Needed: the driven gear under each rotor of a toy hexacopter, 300,000 a year. It turns the rotor shaft and passes the rotor's lift into a bush above it. Datum: the underside of that bush, on the rotor axis, measured downward.

1. Pinion: PA6, 9 teeth, module 0.4, 20°, profile shift +0.3, axis 12.6 mm away, from 3.8 to 6.6 mm down. Ratio 6:1. Total backlash 0.12 mm, of which the pinion gives 0.03.
2. Shaft: 3 mm, knurled from 0.5 mm down to its end at 6.4.
3. Bush: bronze, 6 mm outside, 3 mm bore. In the middle of its end float the gear sits 0.2 mm below it.
4. The motor's seat ends 3.8 mm down, over part of the gear. A cover lies at 7.7 mm; on the rotor axis a stud on it, 4 mm across, rises to 6.7 mm, and the shaft stands on this while the propeller is off. The opening round the gear has a radius of 11.7 mm.
5. Tooth force 1.1 N, lift 0.63 N, 6,500 rpm, no grease.

Teeth, a grip on the shaft and a thrust face go into one acetal moulding. Acetal slides well on both bronze and PA6 and hardly swells, which protects the backlash.

The ratio gives 54 teeth. With a shift of -0.3 they reach 22.2 mm across, 0.6 mm inside the opening. The face is 2 mm wide, so the pinion covers it in spite of the float.

A hub 5.4 mm across rises from the web to just under the bush. It carries the lift within the bush's 6 mm face and gives 5.7 mm of press length on the knurl. The bore is 2.92 mm for the 3 mm shaft, chamfered at the top.

Between hub and rim the web is only 0.9 mm thick, with five 4.2 mm holes that save nearly 0.1 g. Teeth, hub and bore lie in one mould half and so run true.

CAD program (CadQuery, mm):

```python
"""Main gear. Z points up; its zero is on the rotor axis, 1.1 above the bush's underside."""

import math
import cadquery as cq

DRAFT = 1
MODULE = 0.4
GEAR_TEETH = 54
SHIFT = 0.3
PRESSURE_ANGLE = 20
GEAR_BACKLASH = 0.09
GEAR_Z, GEAR_W, GEAR_WEB, GEAR_RIM_R, GEAR_HUB_D, GEAR_BORE = -7.5, 2, 0.9, 9.2, 5.4, 2.92
GEAR_HOLES, GEAR_HOLE_D, GEAR_HOLE_R = 5, 4.2, 6
LOWER_BUSH_Z = -1.1
END_FLOAT = 0.2
GEAR_HUB_TOP = LOWER_BUSH_Z - END_FLOAT


def polar(radius, angle):
    return (radius * math.cos(math.radians(angle)), radius * math.sin(math.radians(angle)))


def post(d, z0, z1, draft):
    """A round post or pin, d across at z0, that narrows toward z1."""
    height = abs(z1 - z0)
    return cq.Workplane(
        obj=cq.Solid.makeCone(
            d / 2,
            d / 2 - height * math.tan(math.radians(draft)),
            height,
            cq.Vector(0, 0, z0),
            cq.Vector(0, 0, z1 - z0),
        )
    )


def gear_outline(teeth, shift, backlash):
    """An involute spur gear's outline, with a tooth on +x."""
    pitch, angle = MODULE * teeth / 2, math.radians(PRESSURE_ANGLE)
    base, tip, root = pitch * math.cos(angle), pitch + MODULE * (1 + shift), pitch - MODULE * (1.25 - shift)
    thick = MODULE * (math.pi / 2 + 2 * shift * math.tan(angle)) - backlash

    def half(r):
        roll = math.acos(min(base / r, 1))
        return math.degrees(thick / 2 / pitch + math.tan(angle) - angle - math.tan(roll) + roll)

    radii, step = [root + (tip - root) * f for f in (0, 0.1, 0.35, 0.65, 1)], 360 / teeth
    outline = cq.Workplane("XY", origin=(0, 0, GEAR_Z)).moveTo(*polar(root, -half(root)))
    for k in range(teeth):
        a = k * step
        outline = (
            outline
            .spline([polar(r, a - half(r)) for r in radii[1:]], includeCurrent=True)
            .threePointArc(polar(tip, a), polar(tip, a + half(tip)))
            .spline([polar(r, a + half(r)) for r in radii[-2::-1]], includeCurrent=True)
            .threePointArc(polar(root, a + step / 2), polar(root, a + step - half(root)))
        )
    return outline.close()


gear = (
    gear_outline(GEAR_TEETH, -SHIFT, GEAR_BACKLASH)
    .extrude(GEAR_W)
    .cut(post(2 * GEAR_RIM_R, GEAR_Z + GEAR_W, GEAR_Z + GEAR_WEB, 5))
    .union(post(GEAR_HUB_D, GEAR_Z + GEAR_WEB, GEAR_HUB_TOP, DRAFT))
)

bore = cq.Workplane("XY", origin=(0, 0, GEAR_Z)).circle(GEAR_BORE / 2).extrude(GEAR_HUB_TOP - GEAR_Z)
holes = (
    cq.Workplane("XY", origin=(0, 0, GEAR_Z))
    .polarArray(GEAR_HOLE_R, 0, 360, GEAR_HOLES)
    .circle(GEAR_HOLE_D / 2)
    .extrude(GEAR_HUB_TOP - GEAR_Z)
)
gear = gear.cut(bore).cut(holes)
gear = gear.faces(">Z").edges(cq.selectors.RadiusNthSelector(0)).chamfer(0.3)

result = gear
```
